Carries a servo motor beside a drive housing and slides to tension the belt between them. Positions (along, up) are in mm from the motor's axis.

- Motor, behind the plate: pilot 30 mm, four M4 threads on a 46 mm circle at 45°. It is fitted with its 23 mm pulley already on.
- Motor case, also behind: M4 threads at (±32, ±32).
- Housing, also behind: M5 threads at (51, ±31.5) and (113, ±31.5).
- A fixed round guide, 46 mm in diameter and 3 mm high, stands on the housing at (87.9, 3).
- Travel: 2 mm either way.
- The belt runs from 11.5 mm in front of the motor's flange and pulls with 80 N.
- Three M4 posts for a cover: (−26, 0), (17, 29), (117, −20).
- The cover's inside spans −38.8 to 123.8 along and ±38.3 up.
- The motor runs on 200 V. The earth wire ends on the motor case, so the plate must join motor, case and housing electrically.
- 1,000 needed yearly.

One flat plate can do all of this, since motor, case and housing lie on the same side. I mill it from 6061, face it to 8 mm and anodise it with the back face masked. Anodising insulates, and the earth path to motor, case and housing runs through that face, so it stays bare. It measures 161 × 75 mm, which leaves 0.8 mm to the cover all round.

The bore for the motor is 30.04 mm and goes right through, so the motor enters with its 23 mm pulley on. The motor's screws lie near the belt, so their heads are sunk 4.4 mm; 3.6 mm of plate remains under them.

To slide, the plate has four slots 5.5 mm wide for the housing's M5 bolts and one slot 46.3 mm wide round the guide. All are drawn out by 4 mm, which gives 2 mm each way. While the bolts are loose, the guide's slot holds the plate's height there and the bolts' slots limit its tilt.

The case's screws pass through 4.5 mm holes. The posts get M4 threads through the full thickness.

The model, in build123d:

```python
"""Motor plate. Drawn about the motor's axis; z = 0 lies on the housing."""

import math
from build123d import *

CLEAR = {3: 3.4, 4: 4.5, 5: 5.5}
LEAD_IN = 0.5
FIT_PLAY = 0.02
BELT_Z = 43
MOTOR_AT = (40, 40)
DRIVE_AT = (127.87, BELT_Z)
RETAINER_D = 46
PLATE_T, PLATE_L, PLATE_H, PLATE_Y, PLATE_TAKE_UP = 8, 161, 75, 2, 4
PLATE_BOLTS_Y = (91, 153)
PLATE_BOLTS_Z = (8.5, 71.5)
PLATE_GUIDE_D = RETAINER_D + 0.3
PLATE_SINK_D, PLATE_SINK = 8, 4.4  # the motor's screws lie under the belt
POSTS_AT = [(14, 40), (57, 69), (157, 20)]
MOTOR_PILOT_D = 30
MOTOR_PCD = 46
PILOT_BORE = MOTOR_PILOT_D + 2 * FIT_PLAY
CASE_R = 4
CASE_PORTS = 64
DOWN = (Align.CENTER, Align.CENTER, Align.MAX)
SIDES = (-1, 1)


def under(x, y, z, x_dir=(1, 0, 0)):
    return Plane((x, y, z), x_dir=x_dir, z_dir=(0, 0, -1))


def corners(across, along):
    return [(i * across / 2, j * along / 2) for i in SIDES for j in SIDES]


def ring_of(pcd, angles, centre=(0, 0)):
    return [(centre[0] + pcd / 2 * math.cos(math.radians(a)), centre[1] + pcd / 2 * math.sin(math.radians(a))) for a in angles]


def about_motor(y, z):
    return y - MOTOR_AT[0], z - MOTOR_AT[1]


PLATE_BOLTS = [(y, z) for y in PLATE_BOLTS_Y for z in PLATE_BOLTS_Z]
MOTOR_SCREWS = ring_of(MOTOR_PCD, (45, 135, 225, 315))


def bore(d, depth):
    Cylinder(d / 2, depth, align=DOWN, mode=Mode.SUBTRACT)


def lead_in(d):
    Cone(d / 2 - LEAD_IN, d / 2 + LEAD_IN, 2 * LEAD_IN, align=DOWN, mode=Mode.SUBTRACT)


def seat(d, depth):
    bore(d, depth)
    lead_in(d)


with BuildPart() as plate:
    with BuildSketch():
        with Locations((PLATE_Y - MOTOR_AT[0], 0)):
            RectangleRounded(PLATE_L, PLATE_H, CASE_R, align=(Align.MIN, Align.CENTER))
        with Locations(about_motor(*DRIVE_AT)):  # slides on the fixed round guide, which also retains a bearing
            SlotCenterToCenter(PLATE_TAKE_UP, PLATE_GUIDE_D, mode=Mode.SUBTRACT)
        with Locations(*[about_motor(*at) for at in PLATE_BOLTS]):
            SlotCenterToCenter(PLATE_TAKE_UP, CLEAR[5], mode=Mode.SUBTRACT)
        with Locations(*MOTOR_SCREWS, *corners(CASE_PORTS, CASE_PORTS)):
            Circle(CLEAR[4] / 2, mode=Mode.SUBTRACT)
        with Locations(*[about_motor(*at) for at in POSTS_AT]):
            Circle(4 / 2, mode=Mode.SUBTRACT)
    extrude(amount=PLATE_T)
    with Locations(under(0, 0, 0)):
        seat(PILOT_BORE, PLATE_T)
    with Locations(*[(u, v, PLATE_T) for u, v in MOTOR_SCREWS]):
        bore(PLATE_SINK_D, PLATE_SINK)

result = plate.part
```
